- Closes the tail of an underwater actuator over its motor and keeps it dry at 0.3 MPa.
- It must slide on without turning, because the motor's lead is already plugged in.
- Neighbour, from the can's mouth inward: a 32 mm pilot for 11 mm, then a 31 mm land to 20 mm. Its O-ring lies at 16.5 mm and stands out to 31.7 mm. Four M3 holes lie on the pilot at 6 mm.
- The motor is 28 mm across and ends 85 mm in; its plug ends at 91 mm. Behind it 120 mm of loose cores must lie coiled.
- One M10 cable penetrator and one M10 plug for pressure tests enter from the side, at right angles. Heads are up to 16 mm across.
- The actuator's other tubes are 36 mm outside.
- 8 needed a year, for sea water.

A thread would twist the plugged lead, so the can pushes on and four countersunk M3 screws hold it. I turn it from 6061-T6 bar, 36 mm across and 110 mm long, with a closed end 4 mm thick.

The bore is stepped. Its mouth is 32.1 mm, wider than the O-ring, which therefore passes the screw holes without being cut. It then narrows to 31.1 mm and squeezes the ring. A 29 mm bore clears the motor down to 86 mm, and a 22 mm bore to 106 mm holds plug and coiled cores.

The narrow end also leaves metal for the ports. Two flats, 15.5 mm from the axis, are 18 mm wide, enough for the 16 mm heads, and 4.5 mm of wall remains for the M10 threads. Round the motor the wall is 3.5 mm, where the pressure causes only 0.3 x 18/3.5 = 1.5 MPa. The can is anodised.

CAD program (build123d, mm):

```python
"""Jaw can. It slides over the plugged motor without turning."""

from build123d import *

CLEAR = {2.5: 2.9, 3: 3.4, 4: 4.5, 5: 5.5, 6: 6.6, 8: 9}
SINK = 2.24  # countersunk head over thread diameter, ISO 10642
PORT = 10
JAW_TUBE_D = 36
JAW_MOTOR_Z = 20
JAW_CAN_Z = 40
JAW_CAN_L = 110
CAN_SCREW_AT = 6
CAN_STEP = 11
CAN_PILOT, CAN_LAND, JAW_CAN_BORE, JAW_CAN_DEEP, JAW_WAY_D, JAW_CAN_WAY = 32, 31, 29, 86, 22, 106
JAW_PORT_Z, JAW_PORT_FLAT, JAW_FLAT_Z = 98, 15.5, 89


def lathe_section(outer, inner=()):
    """Half section of a turned piece, from its outside and its bore as (diameter, z) with z rising."""
    inner = list(inner) or [(0, outer[0][1]), (0, outer[-1][1])]
    if inner[0][1] > outer[0][1]:
        inner.insert(0, (0, outer[0][1]))
    if inner[-1][1] < outer[-1][1]:
        inner.append((0, outer[-1][1]))
    with BuildSketch(Plane.XZ) as half:
        Polygon(*[(d / 2, z) for d, z in [*outer, *inner[::-1]]], align=None)
    return half.sketch


def broken(d, z0, z1, edge=0.5):
    """A plain diameter with both edges broken."""
    return [(d - 2 * edge, z0), (d, z0 + edge), (d, z1 - edge), (d - 2 * edge, z1)]


LAND_PLAY = 0.1
CAN_SEAT = JAW_CAN_Z - JAW_MOTOR_Z + 1
JAW_CAN = (  # its mouth is wider than the O-ring, which so clears the screw holes
    broken(JAW_TUBE_D, 0, JAW_CAN_L, 0.3),
    [(CAN_PILOT + 0.7, 0), (CAN_PILOT + LAND_PLAY, 0.3), (CAN_PILOT + LAND_PLAY, CAN_STEP + 0.5), (CAN_LAND + LAND_PLAY, CAN_STEP + 2), (CAN_LAND + LAND_PLAY, CAN_SEAT),
     (JAW_CAN_BORE, CAN_SEAT), (JAW_CAN_BORE, JAW_CAN_DEEP), (JAW_WAY_D, JAW_CAN_DEEP), (JAW_WAY_D, JAW_CAN_WAY), (0, JAW_CAN_WAY)],
)


def round_tube(r, z, angles):
    """Places on a tube's skin, with z outward."""
    return [Rot(0, 0, a) * Pos(r, 0, z) * Rot(0, 90, 0) for a in angles]


CAN_SCREWS = (45, 135, 225, 315)
JAW_PORTS = round_tube(JAW_PORT_FLAT, JAW_PORT_Z, (90, 0))  # for the cable, and for the pressure test

with BuildPart() as can:
    revolve(lathe_section(*JAW_CAN), Axis.Z)
    with Locations((0, 0, JAW_FLAT_Z)), PolarLocations(JAW_PORT_FLAT, 2, angular_range=180):  # seats of penetrator and plug
        Box(10, JAW_TUBE_D, JAW_CAN_L, align=(Align.MIN, Align.CENTER, Align.MIN), mode=Mode.SUBTRACT)
    with Locations(*JAW_PORTS):
        Hole(PORT / 2, 8)
    with Locations(*round_tube(JAW_TUBE_D / 2, CAN_SCREW_AT, CAN_SCREWS)):
        CounterSinkHole(CLEAR[3] / 2, SINK * 1.5, 4, counter_sink_angle=90)

result = can.part
```
